A glass board hangs on four steel barrels. This part keeps each barrel off the glass and carries the pane's weight.

Datum: the panel's rear face, measured toward the room.

- Panel: steel sheet from 0 to 0.5 mm with an 18 mm hole, then glass to 4.5 mm with a 17 mm hole. The glass's hole wall is straight from 1 to 4 mm.
- Barrel: a 25 mm shoulder behind the panel, with a 12 mm spigot 5.2 mm long and a 0.5 mm root radius. The spigot must end at least 0.3 mm behind the glass's front face.
- The pane needs 1.3 mm or more of free play all round, to take up drilling errors.
- Loads: 66 N downward from the glass, and a 50 N push toward the wall.
- It must stay on the barrel while the pane is being hung.
- 80,000 a year, indoors.

One piece can do both jobs: a collar inside the hole and a flange behind the panel. At 80,000 a year it is injection moulded, in acetal, which is tough and creeps little. The 17 mm hole rests on the 14 mm collar along a strip only about 1.2 mm wide at first (Hertz, with acetal at 2.8 GPa). That makes 66 N/(1.2 × 3 mm) = 18 MPa on average, and more at the rear, where the draft leaves the collar thickest; acetal yields at about 65 MPa. Creep widens the strip: at 2.2 mm the pressure is down to 10 MPa, and the collar has sunk by 2.2²/8 × (1/7 − 1/8.5) = 0.015 mm, with some 0.03 mm more at the rear for the draft. That does no harm.

The collar is 14 mm across, which leaves 1.5 mm of play in the glass. It is 4 mm long and so covers the whole straight part of the hole wall. The 1.2 mm flange matches the barrel's 25 mm shoulder and puts the spigot's end 0.5 mm behind the glass's face.

The bore is 11.9 mm, a press fit on the spigot with a strain of 0.1/12 = 0.8%. A 0.5 mm chamfer at the rear leads it on and makes room for the spigot's root radius.

The collar wall is about 1 mm, close to the flange's thickness, so it cools evenly. The collar has 0.5° of draft; the bore has none, to keep its grip. The 0.4 mm root radius lies within the steel's larger hole.

The part in FreeCAD (millimetres):

```python
"""Sleeve. The flange is the rear cushion; the collar keeps the barrel's spigot off the glass."""

import math

import FreeCAD as App
import Part
from FreeCAD import Vector

FLANGE_T, COLLAR_D, COLLAR_L, DRAFT = 1.2, 14, 4, 0.5
BARREL_D = 25
SPIGOT_D = 12
SLEEVE_BORE, SLEEVE_LEAD = SPIGOT_D - 0.1, 0.5  # press fit
ROOT_R = 0.4

collar_top_r = COLLAR_D / 2 - COLLAR_L * math.tan(math.radians(DRAFT))
collar = Part.makeCone(COLLAR_D / 2, collar_top_r, COLLAR_L)
flange = Part.makeCylinder(BARREL_D / 2, FLANGE_T, Vector(0, 0, -FLANGE_T))

bore = Part.makeCylinder(SLEEVE_BORE / 2, FLANGE_T + COLLAR_L + 2, Vector(0, 0, -FLANGE_T - 1))
lead = Part.makeCone(SLEEVE_BORE / 2 + SLEEVE_LEAD, SLEEVE_BORE / 2, SLEEVE_LEAD, Vector(0, 0, -FLANGE_T))

sleeve = collar.fuse(flange).removeSplitter().cut(bore).cut(lead)
root = [
    e for e in sleeve.Edges
    if isinstance(e.Curve, Part.Circle) and abs(2 * e.Curve.Radius - COLLAR_D) < 0.01
]
sleeve = sleeve.makeFillet(ROOT_R, root)

result = sleeve
Part.show(result)
```
